- Job: carries seven of a disc player's eight keys, three single keys and four arrows, and returns them after a press.
- Datum: middle of the arrow pad, on the switch board's top face; y runs along the key row.
- Single keys at y = 31.5, 52.75 and 74, in 10.1 mm square deck openings. The arrows share a 26.5 mm square opening at the datum, round a separate 9.6 mm centre key.
- Deck: underside at z = 4.7, top at 6.7. Caps should stand 0.3 mm proud.
- Recesses 0.4 mm deep in the deck's underside let a cap and its arms rise if a switch stands high: one 28.8 (x) by 39.6 mm (y) about the datum, and one 6 mm wide from each single key's middle to x = 14.8.
- Switch buttons: tops at z = 5.0, under each single key and 9.3 mm from the pad's middle under each arrow. They trip at 1.6 N within 0.25 mm.
- Deck bosses, about 4.5 mm across, at (0, -21), (0, 21) and (9.2, 63.5); the board is screwed to them.
- The centre key's arm and eye fill z = 0 to 2.1 between the pad and (0, 21).
- A wall stands at x = -14.3.
- 100,000 a year.

Seven caps must move 0.25 mm each without adding much to 1.6 N. I mould them as one ABS piece: each cap hangs on thin arms from a stiff frame, so there are no pivots and no loose keys to sort.

The arms are 1.2 wide and 1.1 mm thick. A single key's pair is 10 mm long and adds about 0.14 N at full travel; the up and down arrows' shorter arms, 6.8 mm, add about 0.4 N. Left and right hang on arms beside the pad, as the wall on the left and the frame's own bar on the right leave no room to run outward.

Caps are 9.6 mm square, which leaves 0.25 mm all round. The frame's bars lie at z = 2.1 to 3.4, above the centre key's arm. Three eyes fit the bosses; the far one is a slot, so shrinkage along the row can't jam it. Two eyes reach down to the board, and the third rests on the centre key's eye. The piece is drawn with the row at 45°, which gives each arrow its own quadrant.

The part in FreeCAD (millimetres):

```python
"""Key frame. The origin is in the middle of the arrow pad, 21.3 mm below the switch board's top face.

The key row runs at 45 degrees, between +x and +y, so each arrow lies in a quadrant of its own.
"""

import math

import FreeCAD as App
import Part
from FreeCAD import Vector

WALL = 2
TOP = 28
BOSS = 4.4
KEY, KEY_X, KEY_Y, KEY_PITCH, KEY_TOP = 9.6, 65.8, 35, 21.25, TOP + 0.3
PAD = 26
PAD_Y = -39
PAD_LOW = TOP - 1.7
KEY_GAP = 0.25
KEYS = [(KEY_X, KEY_Y - k * KEY_PITCH) for k in range(3)] + [(KEY_X, PAD_Y)]
TACT_H = 5
KEYBOARD_Z, ARM_TOP, ARM_W, ARM_T = PAD_LOW - TACT_H, TOP - WALL, 1.2, 1.1  # the keys hang on spring arms from a frame under the deck
FRAME_TOP = 24.7
FRAME_LOW = 23.4
EYE_D = 7.2
EYE_SLOT = 0.8
BAR_Y, BAR_W, SPINE_X, ARM_X, ARM_Y = 21, 2.4, 16, 8, 1.8  # from the middle of the pad; half the spacing of an arrow's and a key's arms
KEYBOARD_SCREWS = [(75, 24.5), (KEY_X, PAD_Y - BAR_Y), (KEY_X, PAD_Y + BAR_Y)]

ORIGIN = Vector(0, 0, 0)
UP = Vector(0, 0, 1)


def blocks(at, w, h, z, t):
    """Blocks of w by h by t that stand on z, centred on the points."""
    return [Part.makeBox(w, h, t, Vector(x - w / 2, y - h / 2, z)) for x, y in at]


def half_section(r, z0, z1, draft=0):
    """Half the section of a round post, in the XZ plane; the draft narrows it toward z1."""
    end = r - abs(z1 - z0) * math.tan(math.radians(draft))
    points = [Vector(0, 0, z0), Vector(r, 0, z0), Vector(end, 0, z1), Vector(0, 0, z1)]
    return Part.Face(Part.makePolygon(points + points[:1]))


def rounded(w, r, draft=0):
    """A square block with round corners, as high as the keys."""
    c = w / 2 - r
    section = half_section(r, PAD_LOW, KEY_TOP, draft)
    side = section.translated(Vector(c, -c, 0)).extrude(Vector(0, 2 * c, 0))
    corner = section.translated(Vector(c, c, 0)).revolve(Vector(c, c, 0), UP, 90)
    core = Part.makeBox(2 * c, 2 * c, KEY_TOP - PAD_LOW, Vector(-c, -c, PAD_LOW))
    rim = [part.rotated(ORIGIN, UP, a) for a in (0, 90, 180, 270) for part in (side, corner)]
    return core.multiFuse(rim).removeSplitter()


def key_cap():
    cap = rounded(KEY, 2.3, 1)
    return cap.makeFillet(0.5, [e for e in cap.Edges if e.BoundBox.ZMin > KEY_TOP - 0.01])


def arrow_cap():
    """The quarter of the pad that points to +x; it dips toward the centre key."""
    inner, gap = KEY / 2 + 2 * KEY_GAP, KEY_GAP * 1.4
    start = Vector(inner - 2, -PAD, TOP - 0.7)
    end = Vector(PAD / 2 - 0.8, -PAD, KEY_TOP)
    corner = Vector(inner - 2, -PAD, KEY_TOP)
    chord = end - start
    middle = (start + end) * 0.5 + Vector(-chord.z, 0, chord.x) * (0.12 / chord.Length)
    outline = Part.Wire(
        [
            Part.Arc(start, middle, end).toShape(),
            Part.LineSegment(end, corner).toShape(),
            Part.LineSegment(corner, start).toShape(),
        ]
    )
    dish = Part.Face(outline).extrude(Vector(0, 2 * PAD, 0))
    points = [Vector(gap, 0, PAD_LOW), Vector(PAD + gap, -PAD, PAD_LOW), Vector(PAD + gap, PAD, PAD_LOW)]
    quarter = Part.Face(Part.makePolygon(points + points[:1])).extrude(Vector(0, 0, KEY_TOP - PAD_LOW))
    return quarter.common(rounded(PAD, 4)).cut(rounded(2 * inner, 2.8)).cut(dish)


def key_eyes(d, at, z0, z1, draft=0):
    """The first lies far from the others, and is a slot; the draft narrows them toward z1."""
    section = half_section(d / 2, z0, z1, draft)
    side = section.translated(Vector(0, -EYE_SLOT / 2, 0)).extrude(Vector(0, EYE_SLOT, 0))
    end = section.revolve(ORIGIN, UP, 180).translated(Vector(0, EYE_SLOT / 2, 0))
    others = [end, side.rotated(ORIGIN, UP, 180), end.rotated(ORIGIN, UP, 180)]
    slot = side.multiFuse(others).removeSplitter()
    post = section.revolve(ORIGIN, UP, 360)
    return [slot.translated(Vector(x, y, 0)) for x, y in at[:1]] + [
        post.translated(Vector(x, y, 0)) for x, y in at[1:]
    ]


def fourfold(x, y):
    return [(s * x, t * y) for s in (-1, 1) for t in (-1, 1)]


def key_frame():
    """Three keys and the four arrows in one moulding, about the middle of the pad; the key board clamps it under the deck."""
    rows = [y - PAD_Y for _, y in KEYS[:3]]
    eyes = [(x - KEY_X, y - PAD_Y) for x, y in KEYBOARD_SCREWS]
    edge, beside = PAD / 2, PAD / 2 + 0.5
    cap, arrow, low = key_cap(), arrow_cap(), ARM_TOP - ARM_T
    lines = [y + s * ARM_Y for y in rows for s in (-1, 1)]

    root = KEY / 2 - 1.6
    arms = blocks([((root + SPINE_X) / 2, y) for y in lines], SPINE_X - root, ARM_W, low, ARM_T)
    end = BAR_Y + BAR_W / 2
    for x, start in ((ARM_X, edge - 1.6), (beside, ARM_X - 1)):  # up and down hang on arms that run outward, left and right on arms beside them
        arms += blocks(fourfold(x, (end + start) / 2), ARM_W, end - start, low, ARM_T)
    arms += blocks(fourfold(edge - 0.6, ARM_X - 0.2), 2, 1.6, low, ARM_T)
    arms = arms[0].multiFuse(arms[1:])

    foot_t = PAD_LOW - low
    feet = (
        blocks([(KEY / 2 - 0.8, y) for y in lines], 1.6, ARM_W, low, foot_t)
        + blocks(fourfold(ARM_X, edge - 0.8), ARM_W, 1.6, low, foot_t)
        + blocks(fourfold(edge - 0.8, ARM_X - 0.2), 1.6, 1.6, low, foot_t)
    )

    bar_t, side, top = FRAME_TOP - FRAME_LOW, SPINE_X + BAR_W / 2, rows[0] + 5
    spine = Part.makeBox(BAR_W, top + BAR_Y, bar_t, Vector(SPINE_X - BAR_W / 2, -BAR_Y, FRAME_LOW))
    bars = []
    for x, y in (eyes[0], *((-beside - ARM_W / 2, s * BAR_Y) for s in (-1, 1))):
        bars.append(Part.makeBox(side - x, BAR_W, bar_t, Vector(x, y - BAR_W / 2, FRAME_LOW)))
    bars = spine.multiFuse(bars)

    # the arms stand clear of the frame, but for a joint where they cross a bar
    clear = low - FRAME_TOP
    joints = arms.translated(Vector(0, 0, -clear)).common(bars.translated(Vector(0, 0, clear)))

    parts = feet
    parts += [cap.translated(Vector(0, y, 0)) for y in rows]
    parts += [arrow.rotated(ORIGIN, UP, a) for a in (0, 90, 180, 270)]
    parts += [arms] + joints.Solids
    parts += key_eyes(EYE_D, eyes, FRAME_LOW, FRAME_TOP)
    parts += key_eyes(EYE_D, eyes[:2], FRAME_LOW, KEYBOARD_Z, 1)
    frame = bars.multiFuse(parts)
    for hole in key_eyes(BOSS + 0.4, eyes, KEYBOARD_Z, FRAME_TOP, 1):
        frame = frame.cut(hole)
    return frame.removeSplitter()


frame = key_frame().rotated(ORIGIN, UP, -45)
flat = frame.BoundBox.XMax - BAR_W / 2  # a flat for the gate

result = frame.cut(Part.makeBox(2 * BAR_W, 200, 200, Vector(flat, -100, -100)))
Part.show(result)
```
